- This plate closes the service window in the back of a robot's base and carries the connector box, whose leads pass through it.
- Datum: the window's centre on the base's flat rear face, u to the right and v up, seen from behind.
- Base: window 80 × 166 mm with a foam ring out to 87 × 173 mm; M4 threads at u = ±50, v = -88, 0 and 88. The face is 113 mm wide at its top, v = 98, wider below, and ends at v = -107.
- Box: a foam ring from 83 × 154 to 90 × 161 mm presses on the plate, centred at v = -1. Long M4 screws come through the box at (±37.5, -18). M4 threads in the box at (0, 71) and (0, -72) are reached from the base's side.
- An M4 earth screw is wanted at (31, -50), with its wire's ring on the base's side.
- A tug of 200 N on the plugs, 110 mm out. Coolant spray. 1,500 a year.

The plate is a frame between two seals. It measures 112 × 194 mm, which fits the base's face, and has an opening of 76 × 149 mm for leads and plugs. The opening stays inside both foam rings, so each presses on unbroken metal.

Where the box's screws and the earth screw sit, tabs 13 mm wide reach into the opening. That keeps these holes inside the seals. Three of them are tapped M4 and the two end ones are 4.5 mm clearance holes, as are the six at the edge.

The thickness is 4 mm, so an M4 thread gets a full diameter. The tug is small: 200 N × 110 mm = 22 N m, or at most 220 N on a column of three screws 100 mm from the other.

S235 is laser cut, tapped in a jig and painted against the coolant. The three threads are masked from the paint, and so is a spot 10 mm across round the earth screw's hole on the base's side, for the earth wire's ring must lie on bare metal. That spot is inside the seals, so the coolant does not reach it. No forming tool is needed.

The part in build123d (millimetres):

```python
"""Rear plate."""

import math
from collections import namedtuple
from build123d import *

STOCK = 2
PRINT = 20
LEAD_IN = 0.5
PITCH = {3: 0.5, 4: 0.7, 5: 0.8, 6: 1, 8: 1.25, 12: 1, 16: 1.5}
CLEARANCE = {3: 3.4, 4: 4.5, 5: 5.5, 6: 6.6, 8: 9}
DRILL_POINT = 140
REAR_MID, REAR_PLATE = 113, (112, 194, 4)
HOOD_HALF = 45
HOOD_BOTTOM = 35
HOOD_TOP = 192
HOOD_SCREW_Z = 95
ADD = Mode.ADD
CUT = Mode.SUBTRACT
CENTRE = [(0, 0)]


def level(z, way=1, x=0, y=0, turn=0):
    return Plane(Plane((x, y, z), (way, 0, 0), (0, 0, way)).location * Rot(0, 0, turn))


def polar(radius, *angles):
    return [(radius * math.cos(math.radians(a)), radius * math.sin(math.radians(a))) for a in angles]


def spots(screws):
    return [screw[:2] for screw in screws]


def panel(width, height, radius=0, at=CENTRE):
    with BuildSketch() as outline:
        with Locations(*at):
            RectangleRounded(width, height, radius) if radius else Rectangle(width, height)
    return outline.sketch


def discs(d, at=CENTRE):
    with BuildSketch() as outline:
        with Locations(*at):
            Circle(d / 2)
    return outline.sketch


def pierced(outline, *openings):
    with BuildSketch() as blank:
        add(outline)
        for opening in openings:
            add(opening, mode=CUT)
    return blank.sketch


def figure(*points):
    """A polygon; a third number on a corner is its radius."""
    if sum(a[0] * b[1] - b[0] * a[1] for a, b in zip(points, points[1:] + points[:1])) < 0:
        points = points[::-1]
    with BuildSketch() as outline:
        Polygon(*spots(points), align=None)
        for u, v, *radius in points:
            if radius:
                fillet(outline.vertices().sort_by_distance((u, v, 0))[0], radius[0])
    return outline.sketch


def lugs(screws, d):
    """Screw bosses, each drawn out toward the wall that carries it."""
    with BuildSketch() as outline:
        for u, v, way in screws:
            if way is None:
                with Locations((u, v)):
                    Circle(d / 2)
            else:
                with Locations(Pos(u, v) * Rot(0, 0, way) * Pos(d / 2, 0)):
                    SlotCenterToCenter(d, d)
    return outline.sketch


def prisms(sketch, plane, start, end, taper=0):
    foot, way = plane.offset(start), plane.z_dir * math.copysign(1, end - start)
    solids = [Solid.extrude(face.moved(foot.location), way * abs(end - start)) for face in sketch.faces()]
    if taper:
        return [s.draft([f for f in s.faces() if abs(f.normal_at().dot(way)) < 0.5], Plane(foot.origin, z_dir=way), taper) for s in solids]
    return solids


def revolved(profile, plane=Plane.XY):
    return Solid.revolve(figure(*profile).face().moved(Plane.XZ.location), 360, Axis.Z).moved(plane.location)


def pad(sketch, plane, start, end, mode=ADD, taper=0):
    """The sketch extruded from start to end over the plane, narrowing by the taper."""
    add(prisms(sketch, plane, start, end, taper), mode=mode)


Facing = namedtuple("Facing", "plane width height")
Track = namedtuple("Track", "plane points width above", defaults=(STOCK + 1,))  # straight cuts of an end mill that leave a seat
Slot = namedtuple("Slot", "plane points width depth")  # a closed path of an end mill, cut in levels
Flank = namedtuple("Flank", "plane start end height rough d", defaults=(20,))  # a wall that stands on the plane, with its stock and the end mill on the left
Bore = namedtuple("Bore", "plane d depth rough seat above", defaults=(False, STOCK + 1))  # rough: the hole that is there already
Spigot = namedtuple("Spigot", "plane d height rough")  # stands on the plane
Groove = namedtuple("Groove", "plane radius start end width depth")
Gland = namedtuple("Gland", "plane d width depth")  # a face groove outside d
Recess = namedtuple("Recess", "plane d width bore")  # a retaining ring's groove in a bore; it stands on the plane
Contour = namedtuple("Contour", "plane width height radius depth")  # a rounded rectangle, cut from outside
Holes = namedtuple("Holes", "plane points d depth kind", defaults=("drill",))  # drill, tap, ream or flat


def drilled(holes):
    """Diameter and full depth of the drill that goes ahead of a tap or reamer."""
    if holes.kind == "tap":
        return round(holes.d - PITCH[holes.d] + 0.01, 1), holes.depth + 2 * PITCH[holes.d]
    return (round(holes.d - 0.2, 1), holes.depth + 1) if holes.kind == "ream" else (holes.d, holes.depth)


def swept(cut):
    """The solids that a machined feature takes away."""
    if isinstance(cut, Facing):
        return prisms(panel(cut.width, cut.height), cut.plane, 0, 3 * STOCK)
    if isinstance(cut, Track):
        with BuildSketch() as slots:
            for a, b in zip(cut.points, cut.points[1:]):
                SlotCenterPoint((Vector(a) + Vector(b)) / 2, b, cut.width)
        return prisms(slots.sketch, cut.plane, 0, cut.above)
    if isinstance(cut, Slot):
        return swept(Track(cut.plane.offset(-cut.depth), cut.points + cut.points[:1], cut.width, cut.depth + 1))
    if isinstance(cut, Flank):
        left = Vector(0, 0, cut.d / 2).cross((Vector(cut.end) - Vector(cut.start)).normalized())
        return swept(Track(cut.plane, [left + cut.start, left + cut.end], cut.d, cut.height))
    if isinstance(cut, Bore):
        r = cut.d / 2
        mouth = [(r, -LEAD_IN), (r + 2 * LEAD_IN, LEAD_IN), (r, LEAD_IN)] if cut.seat else []
        return [revolved([(0, -cut.depth), (r, -cut.depth), *mouth, (r, cut.above), (0, cut.above)], cut.plane)]
    if isinstance(cut, Spigot):
        r, out = cut.d / 2, cut.rough / 2 + 1
        return [revolved([(r, 0), (out, 0), (out, cut.height + LEAD_IN), (r - 2 * LEAD_IN, cut.height + LEAD_IN), (r, cut.height - LEAD_IN)], cut.plane)]
    if isinstance(cut, Groove):
        with BuildSketch() as slot:
            SlotArc(Edge.make_three_point_arc(*polar(cut.radius, cut.start, (cut.start + cut.end) / 2, cut.end)), cut.width)
        return prisms(slot.sketch, cut.plane, -cut.depth, 1)
    if isinstance(cut, Gland):
        return prisms(pierced(discs(cut.d + 2 * cut.width), discs(cut.d)), cut.plane, -cut.depth, 1)
    if isinstance(cut, Recess):
        return prisms(discs(cut.d), cut.plane, 0, cut.width)
    if isinstance(cut, Contour):
        return prisms(pierced(panel(cut.width + PRINT, cut.height + PRINT), panel(cut.width, cut.height, cut.radius)), cut.plane, -cut.depth, 1)
    d, depth = drilled(cut)
    point = 0 if cut.kind == "flat" else d / 2 / math.tan(math.radians(DRILL_POINT / 2))
    pilot = [(d / 2, -depth), (d / 2, -cut.depth)] if d < cut.d else []
    tool = revolved([(0, -depth - point), *pilot, (cut.d / 2, -cut.depth), (cut.d / 2, 1), (0, 1)])
    return [tool.moved(cut.plane.location * Pos(*at)) for at in cut.points]


def machine(cuts):
    """Faces and seats first, then the holes."""
    for holes in (False, True):
        if tools := [solid for cut in cuts if isinstance(cut, Holes) == holes for solid in swept(cut)]:
            add(tools, mode=CUT)


REAR_SCREWS = [(u, v) for u in (-50, 50) for v in (-88, 0, 88)]
HOOD_SIDE_SCREWS = [(s * (HOOD_HALF - 7.5), HOOD_SCREW_Z - REAR_MID, 90 - 90 * s) for s in (1, -1)]
HOOD_END_SCREWS = [(0, HOOD_TOP - 8 - REAR_MID, 90), (0, HOOD_BOTTOM + 6 - REAR_MID, 270)]
PLATE_EARTH = (HOOD_HALF - 14, -50, 0)


def hood_window():
    return pierced(panel(2 * HOOD_HALF - 14, HOOD_TOP - HOOD_BOTTOM - 8, 5), lugs([*HOOD_SIDE_SCREWS, *HOOD_END_SCREWS, PLATE_EARTH], 13))


REAR_PLATE_CUTS = [Holes(level(REAR_PLATE[2]), spots([*HOOD_SIDE_SCREWS, PLATE_EARTH]), 4, REAR_PLATE[2] + 2, "tap")]
outline = pierced(panel(*REAR_PLATE[:2], 5), hood_window(), discs(CLEARANCE[4], REAR_SCREWS + spots(HOOD_END_SCREWS)))
thickness = REAR_PLATE[2]
cuts = REAR_PLATE_CUTS

with BuildPart() as plate:
    pad(outline, Plane.XY, 0, thickness)
    machine(cuts)

result = plate.part
```
